Holds two charging strips and the two plastic wings above them inside a mower's nose, fitted from below. Datum: the strips' underside, midway between them; x sideways, y rearward, z up, in mm.
- Strips 0.8 and wings 2.4 thick lie on each other, with 4.2 holes through both at (±22, ±12). The nose's roof is at z 3.3.
- A boss of the nose, 7.5 across, comes down at (0, -0.5) to z -9.3, with a hole for a 3.5 x 13 thread-forming screw. Its end face is tilted 6° to the strips.
- Two wire terminals, 19 long, 7.8 wide and 3.2 thick, sit on the strips' tabs at y -14 and +14 and hang 1.2 below the datum.
- The nose is 62 wide inside.
- Each strip is pushed inward with 5 N at every docking.
- Damp air; the strips carry 28 V.
- One per mower, 60,000 a year.

Strips and wings share their holes, so one piece with four pegs can lock all four parts, and a single screw holds it.

The plate is 56 x 38 mm and 2.4 thick. Its 4 mm pegs rise 3 mm, through the strip and into the wing, and end 0.3 mm under the roof. They take the 5 N of docking, so the screw only has to hold the plate up.

The boss ends 9.3 mm below the strips. A cup therefore reaches down round it, 16.5 mm across at the top, with a floor 2.4 mm thick. That floor is tilted by 6° to lie flat on the boss; otherwise the screw would pull the plate askew.

Two notches, open at the plate's front and rear edges, clear the terminals and let their wires out.

PC-ABS insulates the two poles from each other and moulds accurately. It is hidden from the sun, so it needs no weatherproof grade.

The model, in CadQuery:

```python
"""Strip holder. Pins both strips and wings inside the nose.

The origin is the middle of the front edge of the nose's top; the brief's datum lies at (0, 36, -6.5) from there, with the same axes.
"""

from math import cos, radians, sin, tan
import cadquery as cq

NOSE_FRONT = -419
NOSE_TOP = 191
NOSE_SLOPE = 6
NOSE_PLANE = cq.Plane((0, NOSE_FRONT, NOSE_TOP), (1, 0, 0), (0, -sin(radians(NOSE_SLOPE)), cos(radians(NOSE_SLOPE))))
WING_TOP, WING_THICK, TONGUE_WIDTH, TONGUE_END, STRIP_Y = -3.3, 2.4, 38, 14, 36
STRIP_THICK = 0.8
STRIP_PEG_X = 22
STRIP_Z = WING_TOP - WING_THICK - STRIP_THICK
STRIP_HOLDER, STRIP_SCREW_Y, STRIP_BOSS_Z = 56, -382, 179
STRIP_TAB_Y = -14


def slab(width, length, radius):
    return cq.Sketch().rect(width, length).vertices().fillet(radius)


def peg(d, start, end, draft, at=(0, 0)):
    height = abs(end - start)
    return cq.Workplane(obj=cq.Solid.makeCone(
        d / 2,
        d / 2 - height * tan(radians(draft)),
        height,
        cq.Vector(*at, start),
        cq.Vector(0, 0, 1 if end > start else -1),
    ))


seat = NOSE_PLANE.toLocalCoords(cq.Vector(0, STRIP_SCREW_Y, STRIP_BOSS_Z))
level = cq.Plane((0, seat.y, seat.z), (1, 0, 0), (0, sin(radians(NOSE_SLOPE)), cos(radians(NOSE_SLOPE))))
below_seat = cq.Workplane(level).rect(40, 40).extrude(-20)
below_boss = cq.Workplane(level).workplane(offset=-2.4).rect(40, 40).extrude(-20)

holder = (
    cq.Workplane(cq.Plane((0, STRIP_Y, STRIP_Z), (1, 0, 0), (0, 0, -1)))
    .placeSketch(slab(STRIP_HOLDER, TONGUE_WIDTH, 4))
    .extrude(2.4, taper=1)
)
boss = peg(16.5, STRIP_Z, seat.z - 6, 2, (0, seat.y)).cut(below_boss)
holder = holder.union(boss)

for x in (-STRIP_PEG_X, STRIP_PEG_X):
    for y in (-12, 12):
        holder = holder.union(peg(4, STRIP_Z, WING_TOP - 0.2, 2, (x, STRIP_Y + y)))

holder = holder.cut(peg(12, STRIP_Z, seat.z - 3, 2, (0, seat.y)).cut(below_seat))
holder = holder.cut(peg(4.2, seat.z + 1, seat.z - 4, 0.6, (0, seat.y - 0.1)))

# open notches for receptacles and wires
growth = 3 * tan(radians(1))
notch = (
    cq.Workplane("XY", origin=(0, STRIP_Y, STRIP_Z - 3))
    .placeSketch(slab(2 * TONGUE_END + 1 + 2 * growth, 14 + 2 * growth, 2 + growth))
    .extrude(3, taper=1)
)
for side in (1, -1):
    holder = holder.cut(notch.translate((0, side * (STRIP_TAB_Y - 2.7), 0)))

result = holder
```
